A drone's motor controller sits inside a closed boom and sheds roughly 30 W in hover, which has to reach the outside air through an opening of 75 x 67 mm with 12.5 mm corners, its long side along the flight direction. From the opening's centre, the controller's flat 66 x 36 mm face has two M3 holes 24 mm ahead and behind, and the boom's four M3 threads are at ±22 mm along and ±23 mm across, in the same contact plane; all screws are driven from outside. At two of its four places rotor blades pass about 30 mm beyond that plane and blow on it; at the others it hangs sheltered under the boom. The contact plane lies 1.2 mm inside the boom's outer surface at the first two and 8 mm inside it at the others; the boom's skin is 1.15 mm thick. Rain and grass reach it, and we use 400 a year.

One piece can close the opening, carry the controller and cool it. It measures 74 x 66 mm with 12 mm corners, which leaves 0.5 mm all round.

The inner face is flat, for contact with the controller. Outside, a base carries fins 6.5 mm high. Where the blades pass, the base is 2.5 mm thick, so the whole stands 9 mm off the contact plane, well short of them; under the boom it is 9.3 mm thick, and the whole stands 15.8 mm off. Twelve slots 3.4 mm wide leave eleven fins of 1.2 mm and a solid rail along each edge. That gives about 16,000 mm² of surface, over three times the plain plate's. At an assumed 80 W/m²K in the wash, 30 W raises it some 23 K; this is to be tested, above all under the boom, where less air reaches it.

The fins run along the flight direction, so cruise air also flows through them. Under the boom a 2.5 mm base would leave only their last 1 mm outside, and the slots would open at both ends into the boom, 4.35 mm high between its skin and the base, and let spray and grass in. With those ends filled, the slots would be closed pockets with little air moving in them: if only the plain plate's 4,760 mm² counted, 30 W would raise the piece 79 K even at 80 W/m²K. So the base at these two places is 6.8 mm thicker. It reaches 1.3 mm beyond the boom's outer surface, the fins stand wholly outside, and their slots need no filling; this costs 84 g a piece. The 0.5 mm gap round the piece would let water in too, and must be sealed with silicone sealant at all four places before flight.

Six round seats of 6.5 mm are sunk to 2.5 mm from the contact plane for the screw heads, so the same screws serve at all four places. Half of the 400 a year are of each height. Both fit every opening, so the height must be checked at assembly: the low one under the boom would let water in.

It is milled from 6061-T6, which conducts well, and black anodised against the weather.

The part in CadQuery (millimetres):

```python
"""Heat sink."""

import cadquery as cq

SINK_SIZE, SINK_R, FIN_SLOTS, FIN_PITCH, FIN_T, FIN_H, SINK_BASE = (74, 66), 12, 12, 4.6, 1.2, 6.5, 2.5
DEEP_BASE = SINK_BASE + 6.8         # under the boom, so that the fins stand wholly outside its skin
POSTS = [(x, y) for x in (-22, 22) for y in (-23, 23)]
ESC_SCREWS = [(-24, 0), (24, 0)]


def make_heat_sink(base):
    """On either base the screw heads sit SINK_BASE from the contact plane."""
    return (
        cq.Workplane("XY")
        .rect(*SINK_SIZE)
        .extrude(-base - FIN_H)
        .edges("|Z")
        .fillet(SINK_R)
        .copyWorkplane(cq.Workplane("XY", origin=(0, 0, -base)))
        .rarray(1, FIN_PITCH, 1, FIN_SLOTS)
        .rect(SINK_SIZE[0], FIN_PITCH - FIN_T)
        .cutBlind(-FIN_H)
        .copyWorkplane(cq.Workplane("XY", origin=(0, 0, -SINK_BASE)))
        .pushPoints(POSTS + ESC_SCREWS)
        .circle(3.25)
        .cutBlind(SINK_BASE - base - FIN_H)
        .copyWorkplane(cq.Workplane("XY"))
        .pushPoints(POSTS + ESC_SCREWS)
        .hole(2 * 1.7)
    )


# The piece under the boom; make_heat_sink(SINK_BASE) is the one that the blades blow on
result = make_heat_sink(DEEP_BASE)
```
